Needed: the nose of a small quadcopter's shell, round its camera. Datum: craft centre at the arms' top face; x left, y aft, z up, mm.

- Camera: lens barrel 14.6 across, its axis through (0, -119.6, -10.4), looking 12° down. The barrel's front lies 2.8 behind that point. The view must stay clear.
- Frame plate: top at z = 2, M3 threads at (±19, -37), entered from above.
- Lower shell: M3 threads at x = ±12, z = -46.5, in a face at y = -81.4, entered from the front. The joint line runs through (y, z) = (-63.3, -6), (-72.3, -21), (-89.4, -38), (-81.6, -51.2).
- Upper cover: front edge at y = -49.4 at the sides; it overlaps this part and is fitted after it.
- Propellers: stay outside 89 mm radius round (±126, -99) between z = -32 and -22.
- The part goes on from the front, over the mounted camera.
- 200 a year; moulds are not affordable.

The part has a deep recess, undercut lugs and a joint line that doubles back, so a mould would need slides. At 200 a year I print it in PA12 powder, with 1.6 mm walls.

The face is tilted 12°, square to the lens. A 16.8 mm hole leaves 1.1 mm round the barrel, enough for printing and mounting errors. The hole sits in a recess 2 mm deep that opens out under the nose, so the wall does not stand in front of the view.

Two lugs, 2.5 mm thick, lie on the frame plate and take the rear screws. Below, two bosses with 2 mm seats take screws driven from the front, and a rib runs from each up the chin. Both pairs stay reachable once the cowl has slid on.

Behind y = -49.7 the sides are cut back to 74.4 mm overall, so the cover passes outside them. The cheeks slope inward below, away from the propellers. The top carries a sunken panel with three slots a side.

The model, in build123d:

```python
"""Nose cowl."""

import functools
import math
from build123d import *

BELLY = -53
SIDES = (-1, 1)
M3_LOOSE = 3.5
HEAD_ROOM = 6.2
HEAD_SEAT = 2
FOOT_T = 2.5
FOOT_R = 4.5
SCREW_BOSS_D = HEAD_ROOM + 3.2
ARM_T = 4
PLATE_T = 2
DECK = PLATE_T
MAIN_UNDER = -ARM_T - PLATE_T
COWL_SCREWS = [(s * 19, -37) for s in SIDES]
WALL, GAP, SEAM, EDGE_R = 1.6, 0.3, MAIN_UNDER, 0.8
BEAM = 43.3
COVER_FRONT = -49.4
NOSE_PANEL = [(-54.8, 8.3, 8.5), (-66, 8.5, 8.5), (-78, 8.6, 8.1), (-90, 8.7, 7.5), (-104, 9, 6.6)]
NOSE_SLOTS = [(-58, -66), (-70.3, -78), (-82.5, -90)]
PANEL_CROWN, SLOT_W, SLOT_IN = 1, 3.2, 1.2
NOSE = [(-40, 12.4, 16.8, 10, 31, 2), (-54, 12.1, 16.7, 9.9, 29, 0.3), (-68, 11.6, 16.2, 9.6, 26.9, -1), (-82, 10.8, 15.1, 9, 24.7, -1.8),
        (-96, 9.4, 13.6, 8.1, 22.5, -2.5), (-110, 7.8, 11.9, 6.9, 20.3, -3.2), (-125, 5.6, 9.7, 5, 17.9, -4)]
NOSE_LEAN, NOSE_FOOT, NOSE_BACK = 0.1, -42, -41
BROW, BROW_R = [(10, -122.5, 4.7), (0, -122.6, 5.4)], 0.7  # the bead over the nose's face: its end and its middle
FACE_AT, FACE_TILT = (0, -119.6, -10.4), 12  # the nose's face looks a little down
NOSE_UNDER = [[(20, -116, -27.1), (0, -116, -27.1), (20, -113, -29.7)], [(20, -113, -29.7), (0, -113, -29.7), (20, -92.4, -35.3)]]
LENS_RECESS, RECESS_FLOOR, RECESS_DEPTH, LENS_HOLE = [(10.4, 11.3), (18.2, -21)], [(7.6, 9.7), (15, -21)], 2, 16.8
RECESS_SLOT = [(11, -3.8), (13.2, -3.8), (15.6, -14.3), (13.4, -14.3)]
RECESS_RAMP = [(-122, -21), (-114, -25.6), (-101, -33.2), (-122, -33.2)]
JOWL_BACK, JOWL_TOP, COWL_TUCK = -30, 7.9, 37.2
CHEEK = [(42, -63, 4.9), (42.4, -75.3, -19.7), (17.9, -75.9, 8.4)]
CHEEK_TOP = [(42.3, -49, 4.9), (42.3, -63, 4.9), (17.9, -76, 8.3)]
CHEEK_CORNER = (40, -72, -21)
JOWL = [CHEEK, CHEEK_TOP, [(BEAM, -63, SEAM), (BEAM, -30, SEAM), (42.3, -63, 4.9)], [(42.3, -63, SEAM), (BEAM, -30, SEAM), (39.4, -38, -41)],
        [CHEEK_CORNER, (18.3, -83.3, -52.5), (30.6, -49, BELLY)], [(40, -38.3, -40.8), (30.6, -49, BELLY), (37.5, JOWL_BACK, -41)],
        [(20, -92.2, -37.4), (0, -92.2, -37.4), (18, -83.3, -52.5)]]
CHEEK_DECK, CHEEK_DECK_DEPTH = [(0, -30), (37.6, -30), (38.2, -62.3), (10, -77.6), (0, -77.6)], 1.1
COWL_SEAM = [(-63.3, SEAM), (-72.3, -21), (-89.4, -38), (-81.6, -51.2)]  # the hull's lip runs under the chin
CHIN_SCREWS, CHIN_JOINT = [(s * 12, -46.5) for s in SIDES], -81.4  # (x, z), and the y where cowl and hull meet


def between(rows, y, column):
    """A size of a table at y, between its rows."""
    a, b = min(zip(rows, rows[1:]), key=lambda pair: abs(pair[0][0] - y) + abs(pair[1][0] - y))
    return a[column] + (b[column] - a[column]) * (y - a[0]) / (b[0] - a[0])


def both(half):
    """The corners of a symmetric outline from those of its left half."""
    return [*half, *((-c[0], *c[1:]) for c in reversed(half) if c[0])]


def outline(corners, inset=0.0):
    """A sketch through corners (x, y) or (x, y, radius), its sides moved in by inset."""
    points = [Vector(c[:2]) for c in corners]
    turn = math.copysign(1, sum(a.cross(b).Z for a, b in zip(points, points[1:] + points[:1])))
    bends = []
    for k, (p, c) in enumerate(zip(points, corners)):
        a, b = (p - points[k - 1]).normalized(), (points[(k + 1) % len(points)] - p).normalized()
        p += Vector(0, 0, turn).cross(a + b) * (inset / (1 + a.dot(b)))
        r = max(c[2] - inset * math.copysign(1, turn * a.cross(b).Z), 0.4) if c[2:] and c[2] else 0
        run = r * a.cross(b).length / (1 + a.dot(b))
        bends.append((p - a * run, p + b * run, a, r))
    with BuildSketch() as sketch:
        with BuildLine():
            for k, (start, end, heading, r) in enumerate(bends):
                Line(bends[k - 1][1], start)
                if r:
                    TangentArc(start, end, tangent=heading)
        make_face()
    face = sketch.face()
    return face if face.normal_at().Z > 0 else -face


def across(y):
    """The plane across the craft at y, with x and z as its axes."""
    return Plane.XZ.offset(-y)


def crown(height, x, z):
    """The corner whose rounding gives an arc of that height between (-x, z) and (x, z)."""
    peak = z + 1.7 * (height - z)
    return 0, peak, 0.8 * x * math.hypot(x, peak - z) / (peak - z)


def facet(points, inside):
    """The plane through three points that looks away from a point inside."""
    a, b, c = map(Vector, points)
    normal = (b - a).cross(c - a).normalized()
    return Plane(a, z_dir=normal if normal.dot(a - Vector(inside)) > 0 else -normal)


def trimmed(solid, facets, inside, inset=0.0, sides=SIDES):
    """What is left of a solid behind the facets, on both sides of the craft."""
    with BuildPart() as part:
        add(solid)
        for points in facets:
            for side in sides if all(p[0] for p in points) else (1,):
                plane = facet([(side * x, y, z) for x, y, z in points], (side * inside[0], *inside[1:]))
                split(bisect_by=plane.offset(-inset), keep=Keep.BOTTOM)
    return part.part


def block(x0, x1, y0, y1, z0, z1):
    return Solid.make_box(x1 - x0, y1 - y0, z1 - z0, Plane((x0, y0, z0)))


def paired(solid):
    return [solid, solid.mirror(Plane.YZ)]


def prism(corners, plane, depth, inset=0.0):
    return Solid.extrude(plane * outline(corners, inset), plane.z_dir * depth)


def lofted(sections, ruled=False):
    return Solid.make_loft([s.outer_wire() for s in sections], ruled)


FACE = Plane(FACE_AT, x_dir=(1, 0, 0), z_dir=(0, -math.cos(math.radians(FACE_TILT)), -math.sin(math.radians(FACE_TILT))))
MIN_Z = (Align.CENTER, Align.CENTER, Align.MIN)


def panel(rows, grow=0.0):
    """A sunken panel with a crowned floor and flared walls; its deep end slopes."""
    (y0, z0, _), way = rows[0], math.copysign(1, rows[0][0] - rows[1][0])
    rows = [(y0 + way * 9, between(rows, y0 + way * 9, 1), between(rows, y0 + way * 9, 2)), *rows[1:]]
    trough = lofted([across(y) * outline(both([crown(z + PANEL_CROWN, x, z), (x, z), (x + 6.6, z + 6)]), -grow) for y, z, x in rows])
    run = 1.9 if way > 0 else 1.2
    end = [[(5, y0, z0 + 0.6), (0, y0, z0 + 0.6), (5, y0 + way * 2 * run, z0 + 2.6)]]
    x, y = between(rows, y0, 2), y0 - way * 0.8
    corner = [[(x - 1.4, y, z0), (x + 0.4, y - way * 1.6, z0), (x + 0.6, y + way * 2 * run, z0 + 2.2)]]
    return trimmed(trough, end + corner, (0, rows[2][0], z0 + 4), -grow)


def panel_slots(rows, slots):
    """The vents in a panel's two walls."""
    cuts = []
    for ends in slots:
        foot = [(between(rows, y, 2) - SLOT_IN, y) for y in ends]
        cuts += paired(prism([*foot, *((x + SLOT_W, y) for x, y in reversed(foot))], Plane.XY.offset(between(rows, ends[0], 1) - 4), 12))
    return cuts


def lens_recess(grow=0.0):
    """The sunken field round the lens, which runs out under the nose."""
    mouth = [(x + (x - f) / 2, v + (v - w) / 2) for (x, v), (f, w) in zip(LENS_RECESS, RECESS_FLOOR)]
    field = lofted([FACE.offset(depth) * outline(both([(*top, 3.5), foot]), -grow) for depth, (top, foot) in ((RECESS_DEPTH / 2, mouth), (-RECESS_DEPTH - grow, RECESS_FLOOR))])
    half = RECESS_FLOOR[1][0] + 1 + grow
    return [field, prism(RECESS_RAMP, Plane.YZ.offset(-half), 2 * half, -grow)]


@functools.cache
def nose(wall=0.0):
    sections = [across(y) * outline(both([crown(top, x, z), (x, z, 2.5), (sx, sz, 2.5), (sx + NOSE_LEAN * (sz - NOSE_FOOT), NOSE_FOOT)]), wall) for y, top, x, z, sx, sz in NOSE]
    with BuildPart() as body:
        add(trimmed(lofted(sections), NOSE_UNDER, (0, -100, 0), wall))
        split(bisect_by=FACE.offset(-wall), keep=Keep.BOTTOM)
        if not wall:
            fillet(body.faces().filter_by(GeomType.PLANE).sort_by(Axis.Y)[0].edges(), 0.6)
        add(lens_recess(wall), mode=Mode.SUBTRACT)
        add(panel(NOSE_PANEL, wall), mode=Mode.SUBTRACT)
        add(block(-50, 50, -70 + wall, -30, -60, -12), mode=Mode.SUBTRACT)
        add(block(-50, 50, -86 + wall, -30, -60, -30), mode=Mode.SUBTRACT)
    return body.part


@functools.cache
def jowl(wall=0.0):
    """Cheeks and chin."""
    with BuildPart() as body:
        add(trimmed(block(-50, 50, -110, JOWL_BACK - wall, BELLY + wall, JOWL_TOP - wall), JOWL, (0, -50, -20), wall))
        if not wall:
            fillet([e for e in body.edges() if e.center().Y < JOWL_BACK - 0.5 and abs(e.center().Z - SEAM) > 0.1 and e.center().Z < 7], EDGE_R)
        floor = facet(CHEEK_TOP, (0, -50, -20)).offset(-CHEEK_DECK_DEPTH - wall)
        deck = prism([(x or -1, y + 5 * (y > -40)) for x, y in CHEEK_DECK], Plane.XY, 15, -wall).split(floor, Keep.TOP)
        add(paired(deck), mode=Mode.SUBTRACT)
    return body.part


def cowl_side(inset):
    """All that lies ahead of the seam between cowl and hull."""
    return prism([(-140, 30), (0, 30), (0, SEAM), *COWL_SEAM, (-140, COWL_SEAM[-1][1])], Plane.YZ.offset(-60), 120, inset)


def on_level(points, z, flip=False):
    """Places at one height, looking up or down."""
    return [Pos(x, y, z) * Rot(180 * flip, 0, 0) for x, y in points]


def on_station(points, y, way):
    """Places across the craft, looking aft (1) or forward (-1)."""
    return [Pos(x, y, z) * Rot(-90 * way, 0, 0) for x, z in points]


with BuildPart() as cowl:
    add([nose(), jowl()])
    add([nose(WALL), jowl(WALL)], mode=Mode.SUBTRACT)
    add(cowl_side(GAP / 2), mode=Mode.INTERSECT)
    split(bisect_by=across(NOSE_BACK), keep=Keep.TOP)
    add(paired(block(COWL_TUCK, 50, COVER_FRONT - GAP, 0, -20, 30)), mode=Mode.SUBTRACT)
    add(panel_slots(NOSE_PANEL, NOSE_SLOTS), mode=Mode.SUBTRACT)
    add(paired(prism(RECESS_SLOT, FACE.offset(1), -7)), mode=Mode.SUBTRACT)
    with Locations(FACE):
        Hole(LENS_HOLE / 2, RECESS_DEPTH + 2 * WALL)
    with BuildLine():
        brow = ThreePointArc(*both(BROW))
    with BuildSketch(Plane(brow @ 0, z_dir=brow % 0)):
        Circle(BROW_R)
    sweep()
    x, y = COWL_SCREWS[1]  # lugs that lie on the top plate
    root = COVER_FRONT + 1.4
    add(paired(prism([(x - FOOT_R, y + FOOT_R, 4), (x + FOOT_R, y + FOOT_R, 4), (x + FOOT_R + 2, root), (x - FOOT_R, root)], Plane.XY.offset(DECK), FOOT_T)))
    add(paired(block(x + 2, x + 5, root, NOSE_BACK - 0.5, DECK + 1, 5.8)))
    with Locations(*on_level(COWL_SCREWS, DECK + FOOT_T)):
        Hole(M3_LOOSE / 2, FOOT_T)
    with Locations(*on_station(CHIN_SCREWS, CHIN_JOINT, -1)):
        bosses = Cylinder(SCREW_BOSS_D / 2 - 0.5, 10, align=MIN_Z, mode=Mode.PRIVATE)
    x, z = CHIN_SCREWS[1]  # a rib runs from each boss up the chin
    ribs = paired(prism([(CHIN_JOINT - 1, z), (CHIN_JOINT - 1, z + 4), (CHIN_JOINT - 12, z + 13), (CHIN_JOINT - 16, z + 13), (CHIN_JOINT - 16, z)], Plane.YZ.offset(x - 1.5), 3))
    add([solid & jowl(WALL / 2) for solid in (*bosses.solids(), *ribs)])
    with Locations(*on_station(CHIN_SCREWS, CHIN_JOINT - HEAD_SEAT, -1)):
        Cylinder(HEAD_ROOM / 2, 8, align=MIN_Z, mode=Mode.SUBTRACT)
        Hole(M3_LOOSE / 2, HEAD_SEAT)

result = cowl.part
```
